This is the lower cover of a washing drone's body, 150 a year, which keeps spray off a 150 x 104 mm circuit board whose underside lies 31.7 mm below the arms' axes. From the centre, x aft, it meets the upper cover and a foam seal in the plane of those axes, on an outline 395 mm long (x −205 to 190) and 208 mm wide; six 34.9 mm arm tubes cross that seam at 30 degrees and every 60 from there, each in a foam saddle 39 mm across. Four M3 standoffs end 38.3 mm below the axes at x ±69.2, y ±60.2, leads leave downward through grommets for a 40 mm hole at x 18 and 16 mm holes at x ±104, two breather plugs for 5 mm holes belong in the nose, and a shelf lies 60.7 mm below the axes.

The cover carries only itself, but it lives in sun, rain and detergent. ASA keeps its colour and toughness outdoors, and vacuum forming suits a large thin shell at 150 a year. The process wants draft, so the sides lean by 3 degrees, and more toward nose and tail.

The wall is 1.7 mm, and 1.5 mm on the slope between floor and nose. The floor is flat, with its inner face 38.3 mm below the axes, so it rests directly on the four standoffs and clears the board by 6.6 mm. Ahead of the floor the nose drops about 10 mm lower, still clear of the shelf. Water that gets in collects there and leaves by a 3 mm drain, 150 mm ahead of the centre.

The rim stops 2.1 mm below the seam to leave room for the foam. Six arm notches are cut to 39 mm for the saddles. All holes are drilled in a jig after forming.

CAD program (FreeCAD, mm):

```python
"""Belly shell."""

import math

import FreeCAD as App
import Part
from FreeCAD import Vector

ARM_ANGLES = [30 + 60 * k for k in range(6)]  # rear right, right, front right, front left, left, rear left
PLATE = 2.28
CLEAR = {3: 3.4, 4: 4.5, 5: 5.1}  # screw holes; the M5 bolts locate tubes and fit closely
DRAIN_D = 3
SIDES = (1, -1)
HUB_BOLT_R = 76
SOCKET_H = 42
DECK_SCREW_R, DECK_SCREW_Y = (62, 90), 17.5
DECK_Z = SOCKET_H / 2 + PLATE
LEAD_X = 104
MAIN_PAD = (18, 9)
SHELL_ROWS = [(-205, 45, 51, 40), (-130, 75, 50, 62), (-70, 97, 43, 71), (0, 104, 43, 70), (60, 99, 43, 63), (120, 82, 43, 54), (190, 52, 37, 42)]
SHELL_NOSE, SHELL_TAIL, SHELL_WALL, SHELL_DRAFT = 12, 10, 1.7, 3
FULLNESS = {1: 2.5, -1: 4}
SEAL_T = 2.1
SEAL_D = 39
BELLY_POST = 15
BELLY_FLOOR = -DECK_Z - BELLY_POST - SHELL_WALL
CHIN_X, CHIN_DRAIN_X = -118, -150
NOSE_VENT, NOSE_VENT_AT = (5, 7.5, 1.5), (-196, 29, -31)  # hole, head, its height
MAIN_GROMMET = (40, 32, 48, 2.2)
LEAD_GROMMET = (16, 12, 21, 2)


def turned(x, y, degrees):
    a = math.radians(degrees)
    return x * math.cos(a) - y * math.sin(a), x * math.sin(a) + y * math.cos(a)


def faired(rows, shares):
    """Rows at these shares of the length, on curves that pass through the given ones and never overshoot them."""
    steps = [math.hypot(b[0] - a[0], max(abs(v - u) for u, v in zip(a[1:4], b[1:4]))) for a, b in zip(rows, rows[1:])]
    rates = [[(v - u) / h for u, v in zip(a, b)] for a, b, h in zip(rows, rows[1:], steps)]
    slopes = [rates[0], *([2 * p * q / (p + q) if p * q > 0 else 0 for p, q in zip(a, b)] for a, b in zip(rates, rates[1:])), rates[-1]]
    out = []
    for share in shares:
        s, k = share * sum(steps), 0
        while k < len(steps) - 1 and s > steps[k]:
            s, k = s - steps[k], k + 1
        t, h = s / steps[k], steps[k]
        out.append([(1 + 2 * t) * (1 - t) ** 2 * a + t * (1 - t) ** 2 * h * p + t * t * (3 - 2 * t) * b + t * t * (t - 1) * h * q
                    for a, b, p, q in zip(rows[k], rows[k + 1], slopes[k], slopes[k + 1])])
    return out


FLANKS = [(ARM_ANGLES[k], s) for k, s in ((0, 1), (2, -1), (3, 1), (5, -1))]
OUTER_POSTS = [turned(DECK_SCREW_R[1], s * DECK_SCREW_Y, a) for a, s in FLANKS]


def rounding(x):
    """The share of a row's sizes that the round nose and tail leave."""
    return math.sqrt((1 - math.exp((SHELL_ROWS[0][0] - x) / SHELL_NOSE)) * (1 - math.exp((x - SHELL_ROWS[-1][0]) / SHELL_TAIL)))


def shell_rows():
    rows = faired(SHELL_ROWS, [(1 - math.cos(math.radians(a))) / 2 for a in range(2, 180, 4)])
    return [(x, *(v * rounding(x) for v in sizes)) for x, *sizes in rows]


def neighbours(row, k):
    return row[max(k - 1, 0)], row[min(k + 1, len(row) - 1)]


def arch(x, half, high, power, lean):
    """Points at even steps across the shell, whose sides lean in for draft."""
    turns, foot = [k * math.pi / 400 for k in range(401)], math.copysign(SEAL_T, high)
    rise = [abs(math.sin(t)) ** (2 / power) if 0 < k < 400 else 0 for k, t in enumerate(turns)]
    fine = [Vector(x, (half - lean * r) * math.copysign(abs(math.cos(t)) ** (2 / power), math.cos(t)), foot + (high - foot) * r) for t, r in zip(turns, rise)]
    run = [0]
    for a, b in zip(fine, fine[1:]):
        run.append(run[-1] + (b - a).Length)
    points = [fine[0]]
    for k in range(1, 12):
        s = run[-1] * k / 12
        i = sum(r <= s for r in run) - 1
        points.append(fine[i] + (fine[i + 1] - fine[i]) * ((s - run[i]) / (run[i + 1] - run[i])))
    return [*points, fine[-1]]


def arches(side, inset):
    """The arches above (1) or below (-1) the seam, moved square to the skin by inset, each with the slope of its sides."""
    net, slopes = [], []
    for x, half, depth, height in shell_rows():
        high = height if side > 0 else -depth
        slopes.append(math.tan(math.radians(SHELL_DRAFT)) * (4 - 3 * rounding(x)))
        net.append(arch(x, half, high, FULLNESS[side], abs(high) * slopes[-1]))
    moved = [[] for _ in net]
    for k, points in enumerate(net):
        for j, p in enumerate(points):
            (fore, aft), (right, left), rim = neighbours(net, k), neighbours(points, j), j in (0, len(points) - 1)
            along = Vector()
            for step in (aft[j] - p, p - fore[j]):
                if step.Length > 0:
                    along = along + step * (1 / step.dot(step))
            square = along.cross(left - right)
            q = p + square * (side * inset / square.Length)
            moved[k].append(Vector(p.x - math.copysign(inset, p.x) if k in (0, len(net) - 1) else q.x, q.y, (0 if inset else p.z) if rim else q.z))
    return list(zip(moved, slopes))


def spline(points, first, last):
    """A cubic edge through points at parameters 0, 1, 2..., with these derivatives at its ends."""
    start, end = points[0] + first * (1 / 3), points[-1] - last * (1 / 3)
    inner = [p * 6 for p in points[1:-1]]
    inner[0] = inner[0] - start * 1.5
    inner[-1] = inner[-1] - end * 1.5
    pivots = [3.5, *[4.0] * (len(inner) - 2), 3.5]
    for k in range(1, len(inner)):
        inner[k] = inner[k] - inner[k - 1] * (1 / pivots[k - 1])
        pivots[k] -= 1 / pivots[k - 1]
    inner[-1] = inner[-1] * (1 / pivots[-1])
    for k in reversed(range(len(inner) - 1)):
        inner[k] = (inner[k] - inner[k + 1]) * (1 / pivots[k])
    curve = Part.BSplineCurve()
    curve.buildFromPolesMultsKnots([points[0], start, *inner, end, points[-1]], [4, *[1] * len(inner), 4],
                                   [float(k) for k in range(len(points))], False, 3)
    return curve.toShape()


def dome(side, inset=0):
    """The solid on one side of the seam; with an inset, the room inside it, which reaches past the rim."""
    sections = []
    for points, slope in arches(side, inset):
        ways = [Vector(0, -slope, way * side).normalize() * (points[1] - points[0]).Length for way in SIDES]
        sections.append(Part.Wire([spline(points, *ways), Part.LineSegment(points[-1], points[0]).toShape()]))
    return Part.makeLoft(sections, True, False, False, 8)


def belly_body(inset=0):
    floor = BELLY_FLOOR + inset
    corners = [(CHIN_X - 60, floor - 30), (CHIN_X, floor), (220, floor), (220, floor - 30)]
    flat = Part.Face(Part.makePolygon([Vector(x, -120, z) for x, z in [*corners, corners[0]]]))
    below = flat.extrude(Vector(0, 240, 0))
    chin = [e for e in below.Edges if (e.CenterOfMass - Vector(CHIN_X, 0, floor)).Length < 0.01]
    return dome(-1, inset).cut(below.makeFillet(10, chin))


BELLY_HOLES = [*((*p, CLEAR[3]) for p in OUTER_POSTS), (MAIN_PAD[0], 0, MAIN_GROMMET[0]), *((s * LEAD_X, 0, LEAD_GROMMET[0]) for s in SIDES)]


def on_belly(near):
    """The point on the belly's skin next to a given one, and the direction out of the skin there."""
    pairs = [pair for (skin, _), (room, _) in zip(arches(-1, 0), arches(-1, SHELL_WALL)) for pair in zip(skin, room)]
    outside, inside = min(pairs, key=lambda pair: (pair[0] - near).Length)
    return outside, (outside - inside).normalize()


NOSE_VENTS = [on_belly(Vector(NOSE_VENT_AT[0], s * NOSE_VENT_AT[1], NOSE_VENT_AT[2])) for s in SIDES]

part = belly_body().cut(belly_body(SHELL_WALL))
for x, y, d in [*BELLY_HOLES, (CHIN_DRAIN_X, 0, DRAIN_D)]:
    part = part.cut(Part.makeCylinder(d / 2, 60, Vector(x, y, -60)))
for point, out in NOSE_VENTS:
    part = part.cut(Part.makeCylinder(NOSE_VENT[0] / 2, 4 * SHELL_WALL, point - out * (2 * SHELL_WALL), out))
for a in ARM_ANGLES:
    arm = Vector(*turned(1, 0, a), 0)
    part = part.cut(Part.makeCylinder(SEAL_D / 2, 120, arm * HUB_BOLT_R, arm))

result = part
Part.show(result)
```
